Eight screws hold the front cover of an outdoor car charger, and this border hides them, yet comes off with a blade for service. From the cover's centre and the joint behind its flange, with z toward the user, the flange is 3 mm thick with round ends of R154 about y ±76, cut flat at y −223. Six barbs on it, 10 wide, reach R155.6: one at mid-height on each side, and four at 30° above and below the end centres. The cover's face, 231 × 383, has its front at z 39 and a ledge round it at z 33.5, from which the cover slopes to R142 at z 19; the housing's own flange ends at z −3, side doors begin at z −13, and 350 mm of width is allowed. It meets sun, −35 to +55 °C and IK10 blows; 20,000 a year.

This is a large thin ring that must snap on without visible fasteners and survive blows in frost. Flame-retardant, UV-stabilised polycarbonate suits that, injection-moulded in one piece; IK10 is to be tested.

- **Fit:** a lip stands on the ledge, 0.3 to 0.6 mm off the cover's face, and brings the border flush with it. The skirt runs back to z −6, so it covers the joint and both flanges.
- **Size:** 315 × 460 mm, flat at the bottom like the flange.
- **Walls:** the sides are 2.5 mm thick. The face is 3.5, because the melt enters at the bottom and must run about 0.6 m round each side; the thicker face leads it there.
- **Snaps:** at the barbs the skirt's inside is at R154.8, so it springs out by 0.8 mm and then drops over them. Six slots, 12 × 3, catch the barbs and are open to the outside, where a blade can lever the skirt off them. All are cut straight sideways, so two side cores form the six.

The model, in CadQuery:

```python
"""Trim frame. The joint behind the cover's flange, z 0 in the brief, is z = 96 (SPLIT_Z) here; x and y are the same."""

import cadquery as cq
from math import cos, radians, sin


def polar(radius, angle, x=0, y=0):
    return x + radius * cos(radians(angle)), y + radius * sin(radians(angle))


HEAD_R, HEAD_STRAIGHT, HEAD_H, HEAD_DEPTH = 157.5, 152, 460, 135
ARC_Y = HEAD_STRAIGHT / 2
CHIN_Y = ARC_Y + HEAD_R - HEAD_H  # the oval is cut flat at the bottom
WALL, TRIM_WALL, TRIM_FACE_T = 3, 2.5, 3.5  # the trim's face leads the melt round from one gate
DRAFT = 1
FACE_R, SEAM, LEDGE_Z = 115.5, 0.5, 129.5
TRIM_CREST_R, TRIM_KNEE_Z, TRIM_EDGE_Z = 123, 112, 90
CREST_BLEND, KNEE_BLEND = 18, 16
SPLIT_Z = 96
BARBS = [(0, 0), (0, 180), (ARC_Y, 30), (ARC_Y, 150), (-ARC_Y, -30), (-ARC_Y, -150)]  # centre and angle
BARB_R, BARB_W = 155.6, 10
ROOT_R = 0.7


def profile(points):
    """A polygon; a third number rounds that corner."""
    flat = [p[:2] for p in points]
    sketch = cq.Sketch().polygon(flat + flat[:1])
    for x, y, radius in (p for p in points if len(p) == 3):
        corner = cq.selectors.NearestToPointSelector((x, y, 0))
        sketch = sketch.reset().vertices(corner).fillet(radius)
    return sketch.reset()


def oval(points):
    """An outline of radius and z carried round the head: two half turns and two straights."""
    section = profile(points)
    plane = cq.Workplane("XZ", origin=(0, ARC_Y, 0))
    turn = plane.placeSketch(section).revolve(180, (0, 0, 0), (0, 1, 0))
    straight = plane.placeSketch(section).extrude(HEAD_STRAIGHT)
    half = turn.union(straight)
    return half.union(half.rotate((0, 0, 0), (0, 0, 1), 180))


def above_chin(y, z):
    """The space above the drafted plane that cuts the oval flat at the bottom."""
    plane = cq.Plane((0, y, z), (1, 0, 0), (0, cos(radians(DRAFT)), -sin(radians(DRAFT))))
    return cq.Workplane(plane).rect(1000, 1000).extrude(2 * HEAD_H)


lip = FACE_R + SEAM
outside = [(lip + SEAM, TRIM_EDGE_Z), (lip + SEAM, LEDGE_Z), (lip, LEDGE_Z + SEAM), (lip + 0.1, HEAD_DEPTH, 1),
           (TRIM_CREST_R, HEAD_DEPTH, CREST_BLEND), (HEAD_R - 0.5, TRIM_KNEE_Z, KNEE_BLEND), (HEAD_R, TRIM_EDGE_Z)]
inside = [(lip - 2, TRIM_EDGE_Z - 1), (lip - 2, LEDGE_Z), (lip + 2.2, LEDGE_Z), (lip + 2.3, HEAD_DEPTH - TRIM_FACE_T, ROOT_R),
          (TRIM_CREST_R - 0.9, HEAD_DEPTH - TRIM_FACE_T, 10), (HEAD_R - 0.5 - TRIM_WALL, TRIM_KNEE_Z - 2.5, KNEE_BLEND - TRIM_WALL),
          (HEAD_R - TRIM_WALL, TRIM_EDGE_Z - 1)]
room = oval(inside).intersect(above_chin(CHIN_Y + TRIM_WALL, TRIM_EDGE_Z))
part = oval(outside).intersect(above_chin(CHIN_Y, TRIM_EDGE_Z)).cut(room)

# Slots on two side cores catch the cover's barbs and take a blade to free them
slots = (
    cq.Workplane("XY", origin=(0, 0, SPLIT_Z))
    .pushPoints([polar(BARB_R, a, y=y) for y, a in BARBS])
    .rect(20, BARB_W + 2)
    .extrude(WALL)
)

result = part.cut(slots)
```
